Coolant must stay out of a shallow electronics room, closed by a plate that is screwed metal to metal on a flat face. This piece seals the joint.
- It lies in a step 0.8 mm deep round the room, open to the room on its inner side.
- Datum: a point on the plate's middle line; y up. The room is five-sided: 38 mm wide, top at y = 8, point at y = −17.05 before rounding, with sides rising at 45°, corners of 3 mm radius.
- The step's outer wall runs parallel, 2.3 mm outside, with corners of 5.3 mm.
- The flat face has an opening for leads behind the room: an upright slot with round ends, 9 mm wide and 15 mm high, its middle at x = 0, y = −8.5.
- Splashed coolant with oil in it, 5 to 60 °C, no pressure.
- The plate comes off now and then for service.
- 1200 a year.

Oil in the coolant points to nitrile. The outline is flat with one window, so a steel-rule die cuts both from strip in one stroke, and no mould is needed.

The plate closes metal to metal, so the step's depth sets the squeeze: 1 mm of rubber in 0.8 mm is 20%. The band is 2.1 mm wide, 0.2 mm short of the outer wall, so it drops in without stretching. Squeezed rubber keeps its volume. Its section of 2.1 mm² is more than the step's 1.84 mm², and the surplus bulges into the room, where the step is open. The window follows the room's edge exactly. Near the point, the slot in the flat face reaches 0.6 mm past that edge on both 45° sides, so 1.5 mm of the band's width is left to seal there.

The part in OpenSCAD (millimetres):

```openscad
// Plate gasket.

$fn = 96;

PLATE_TOP = 11.5;
PLATE_APEX = -22;
ROOM_WIDTH = 38;
ROOM_WALL = 3.5;
ROOM_R = 3;
GASKET_THICK = 1;
GASKET_SEAT = 2.3;
GASKET_PLAY = 0.2;

eps = 0.01;

// Rounds the outer corners of a 2D shape.
module rounded(radius) {
    offset(r = radius)
        offset(delta = -radius)
            children();
}

// The socket plate's five-sided shape.
module shield(width, top, apex) {
    polygon([
        [0, apex],
        [width / 2, apex + width / 2],
        [width / 2, top],
        [-width / 2, top],
        [-width / 2, apex + width / 2]
    ]);
}

// The board's room in the socket plate, grown all round.
module room_outline(grown = 0, width = ROOM_WIDTH) {
    wall = ROOM_WALL - grown;
    rounded(ROOM_R + grown)
        shield(width + 2 * grown, PLATE_TOP - wall, PLATE_APEX + wall * sqrt(2));
}

difference() {
    linear_extrude(GASKET_THICK)
        room_outline(GASKET_SEAT - GASKET_PLAY);
    translate([0, 0, -eps])
        linear_extrude(GASKET_THICK + 2 * eps)
            room_outline();
}
```
